This is the base of an undriven linear guide, 834 mm long, that carries one side of a gantry bridge. Heights are from its underside, lengths from its near end. Two 15 mm wide rails on M4 screws, 726 mm long, start at 85 mm, 37.5 mm either side of the middle and 28 mm up. Blocks 89.6 mm wide stand at the same height from 54 to 84 mm and from 812 to 834 mm, and a plate closes each end. A 120 mm wide carriage runs above, its underside at 56 mm, with a rib at 54.5 to 57 mm from the middle that reaches down to 53 mm. It brings 300 N down and 45 N m of pitching. The flat frame below can be reached only from above. The same cross-section must serve driven modules, where a housing 40 mm wide and its nut pass 17 mm up, over sensors 6 mm high. A hundred are needed yearly, and 280 m with the driven ones; the hall is dry.

With 280 m a year of one section, an extrusion die pays. I choose 6063-T6, sawn, milled at the rail seats, drilled and anodised. A trough 50 mm wide with its floor at 10 mm clears the housing and sensors of the driven modules, and a T-slot in that floor holds the sensors.

Beside it, a closed chamber under each rail saves metal and leaves a 9 mm deck, of which the M4 rail screws grip 6.3 mm, over one and a half diameters. A shoulder 3.5 mm high beside each seat gives the rail a straight edge to lie against. The side walls end at 55 mm, 1 mm under the carriage, and are stepped back at the top to clear its rib.

The frame screws go in from above: 9 mm holes let M5 heads down into the chambers, where they clamp the 6 mm floor. There are five each side, at 160 mm pitch. The middle of the underside is relieved by 1 mm, so that the body rests on its two outer strips.

The part in CadQuery (millimetres):

```python
"""Guide body. x = 0 is its middle and z = 0 its underside; its near end lies at y = 10."""

import cadquery as cq

WIDTH = 120
LENGTH = 850
SEAT_Z, RAIL_X, SHOULDER_X, SHOULDER_Z = 28, 37.5, 45, 31.5  # rail seats and their datum shoulders
TROUGH_X, TROUGH_Z = 25, 10
WALL_X, WALL_Z = 56, 55
DATUM_W = 2.5
DATUM_H = 3
DATUM_PLAY = 1
CHAMBER_X, CHAMBER_FLOOR, CHAMBER_ROOF = 31, 6, 19
RELIEF_X, RELIEF_DEPTH, GROOVE_X = 32, 1, 44  # lengthwise steps in the underside
SLOT_Z, SLOT_MOUTH, SLOT_ROOM, SLOT_LIP, SLOT_DEPTH = 25, 4.4, 7.4, 1.8, 4  # side slot
MOUNT_X, ACCESS_D = 50.5, 9  # mounting screws, and the holes that let their heads into the chambers
MOUNT_Y = range(130, 800, 160)
MOTOR_PLATE_T = 10
END_PLATE_T = 6
END_SCREWS = ((49.5, 25), (26.5, 6))  # x and z
CARRIAGE_Z = 56
COUPLING_BAY = 64
FIXED_L = 30
FLOATING_L = 22
WING_SCREW_X = 39
WING_SCREW_IN = 5.5
SENSOR_X = -14
RAIL_PITCH = 60
RAIL_END = 6
GUIDE_W = 34
THREAD_PITCH = 0.7  # M4
CLEARANCE = 5.5  # M5
REAM_BEVEL = 0.3
DOWEL_PRESS = 4.98
HALF = WIDTH / 2
DATUM_X = RAIL_X + GUIDE_W / 2
FIXED_Y = COUPLING_BAY
FLOATING_Y = LENGTH - END_PLATE_T - FLOATING_L
RAIL_Y = FIXED_Y + FIXED_L + 1
RAIL_L = FLOATING_Y - 1 - RAIL_Y
SIDES = (-1, 1)


def rounded(corners):
    """A face through corners (x, y) or (x, y, radius)."""
    outline = cq.Wire.makePolygon([cq.Vector(c[0], c[1], 0) for c in corners], close=True)
    sketch = cq.Sketch().face(outline)
    for x, y, radius in (c for c in corners if len(c) == 3):
        sketch.reset().vertices(cq.selectors.NearestToPointSelector((x, y, 0))).fillet(radius)
    return sketch.reset()


def both_halves(half, middle=()):
    return [*half, *middle, *[(-c[0], *c[1:]) for c in reversed(half)]]


def rail_screw_places():
    first = RAIL_END + (RAIL_L - 2 * RAIL_END) % RAIL_PITCH // 2
    return range(first, RAIL_L - first + 1, RAIL_PITCH)


def wing_places(y, length):
    """Screws of a bearing block that starts at y."""
    return [(s * WING_SCREW_X, y + along) for s in SIDES for along in (WING_SCREW_IN, length - WING_SCREW_IN)]


def slot_corners():
    """A T-slot's corners: across it, and in from its face."""
    half = [(SLOT_MOUTH / 2, 0), (SLOT_MOUTH / 2, SLOT_LIP), (SLOT_ROOM / 2, SLOT_LIP), (SLOT_ROOM / 2, SLOT_DEPTH)]
    return [(-across, depth) for across, depth in half] + half[::-1]


def body_section():
    """The extrusion's outline."""
    rebate_x, rebate_z = DATUM_X + DATUM_W + DATUM_PLAY, CARRIAGE_Z - DATUM_H - DATUM_PLAY
    underside = [(RELIEF_X - 2, RELIEF_DEPTH), (RELIEF_X + 2, 0), (GROOVE_X - 1.5, 0), (GROOVE_X, RELIEF_DEPTH), (GROOVE_X + 1.5, 0), (HALF - 2, 0), (HALF, 2)]
    half = [*underside, *[(HALF - depth, SLOT_Z + across, 0.4) for across, depth in slot_corners()],
            (HALF, WALL_Z, 1), (rebate_x, WALL_Z, 0.5), (rebate_x, rebate_z, 0.5), (WALL_X, rebate_z, 0.5), (WALL_X, SHOULDER_Z, 0.5),
            (SHOULDER_X, SHOULDER_Z), (SHOULDER_X, SEAT_Z), (TROUGH_X, SEAT_Z), (TROUGH_X, TROUGH_Z, 2)]
    sensor_slot = [(SENSOR_X - across, TROUGH_Z - depth, 0.4) for across, depth in slot_corners()]
    return rounded(both_halves(half, sensor_slot))


near_end = cq.Workplane("XZ", origin=(0, MOTOR_PLATE_T, 0))
far_end = cq.Workplane("ZX", origin=(0, LENGTH - END_PLATE_T, 0))
body_l = LENGTH - MOTOR_PLATE_T - END_PLATE_T

chambers = (
    near_end
    .pushPoints([(s * (CHAMBER_X + WALL_X) / 2, (CHAMBER_FLOOR + CHAMBER_ROOF) / 2) for s in SIDES])
    .rect(WALL_X - CHAMBER_X, CHAMBER_ROOF - CHAMBER_FLOOR)
    .extrude(-body_l)
    .edges("|Y")
    .fillet(1)
)
body = (
    cq.Workplane("XZ", origin=(0, MOTOR_PLATE_T, 0))
    .placeSketch(body_section())
    .extrude(-body_l)
    .cut(chambers)
)

# rail, bearing blocks and their dowels
deck = SEAT_Z - CHAMBER_ROOF
body = (
    body.copyWorkplane(cq.Workplane("XY", origin=(0, 0, SEAT_Z)))
    .pushPoints([(s * RAIL_X, RAIL_Y + y) for s in SIDES for y in rail_screw_places()])
    .hole(4, deck)
    .pushPoints(wing_places(FIXED_Y, FIXED_L) + wing_places(FLOATING_Y, FLOATING_L))
    .hole(5, deck)
    .pushPoints([(s * WING_SCREW_X, FIXED_Y + FIXED_L / 2) for s in SIDES])
    .cskHole(DOWEL_PRESS, DOWEL_PRESS + 2 * REAM_BEVEL, 90, deck)
)

# access and mounting
mounts = [(s * MOUNT_X, y) for s in SIDES for y in MOUNT_Y]
body = (
    body.copyWorkplane(cq.Workplane("XY", origin=(0, 0, SHOULDER_Z)))
    .pushPoints(mounts)
    .hole(ACCESS_D, SHOULDER_Z - CHAMBER_ROOF)
    .copyWorkplane(cq.Workplane("XY", origin=(0, 0, CHAMBER_FLOOR)))
    .pushPoints(mounts)
    .hole(CLEARANCE, CHAMBER_FLOOR)
)

# near and far end: M4 threads, 12 deep, in deeper pilot holes
end_places = [(s * x, z) for x, z in END_SCREWS for s in SIDES]
pilot_d, pilot_depth = 4 - THREAD_PITCH, 12 + 2 * THREAD_PITCH
body = (
    body.copyWorkplane(near_end)
    .pushPoints(end_places)
    .cboreHole(pilot_d, 4, 12, pilot_depth)
    .copyWorkplane(far_end)
    .pushPoints([(z, x) for x, z in end_places])
    .cboreHole(pilot_d, 4, 12, pilot_depth)
)

result = body
```
